The lid of a drone's electronics box is screwed to corner posts 216 mm apart, and a foam seal pushes it up along its edge. Please design the support that ties lid to floor between those posts, 65 mm either side of the middle.

Floor and lid are each 2 mm thick, with 3.4 mm holes in line and 48 mm between their inner faces. The lid's screw is an M3 x 8 from above. Below the floor 12 mm of height is free; an M3 locknut takes 4. The support must stay on the floor when the lid comes off for service. The box's side wall is 4 mm from the hole's centre. Expect some damp inside. Each drone has four, so 800 a year.

A round pillar turned from aluminium 6061-T6 bar does this in one piece, anodised against the damp. Its body is 48 mm long, which sets the lid's height. It is 6 mm across, which leaves 1 mm to the side wall and 1.5 mm of metal round an M3 thread.

The lower end is an M3 stud. A locknut under the floor holds it, so the pillar stays put when the lid's screw is undone, provided that the nut is tight. A plain round pillar would turn with the nut, which then couldn't be tightened. So two flats, 5 mm across and 6 mm long, are milled halfway up the body, and a spanner holds it there. A relief 1.1 mm wide and 2.3 mm across lets the thread finish short of the shoulder, which then sits flat on the floor. The stud is 7 mm long, of which floor and nut use 6; the last 1 mm is two turns of thread, which show below the nut. Its end stands 5 mm below the floor, so 7 mm of the free height stays free. A 14 mm stud would take all 12 and hold no better.

The upper end is tapped 9 mm deep. The M3 x 8 screw enters 6 mm after passing the lid, so it can't bottom.

The model, in build123d:

```python
"""Spacer."""

from build123d import *

BODY_INSIDE = 48
POST_TAP = 9
SPACER_D = 6
SPACER_STUD = 7
SPACER_FLATS = 5  # across the flats, which a spanner holds while the nut is tightened
SPACER_GRIP = 6  # their length


def half_section(*corners):
    """Half the section of a round piece about Z, from (radius, z) corners."""
    with BuildSketch(Plane.XZ) as section:
        Polygon(*corners, align=None)
    return section.sketch


r = SPACER_D / 2
with BuildPart() as spacer:
    revolve(half_section((0, -SPACER_STUD), (1.1, -SPACER_STUD), (1.5, 0.4 - SPACER_STUD), (1.5, -1.1), (1.15, -1.1), (1.15, 0), (r, 0),
                         (r, BODY_INSIDE), (0, BODY_INSIDE)), Axis.Z)
    with Locations((0, 0, BODY_INSIDE)):
        Hole(1.5, POST_TAP)
    with Locations((0, 0, BODY_INSIDE / 2)), GridLocations(0, SPACER_FLATS + SPACER_D, 1, 2):
        Box(SPACER_D, SPACER_D, SPACER_GRIP, mode=Mode.SUBTRACT)

result = spacer.part
```
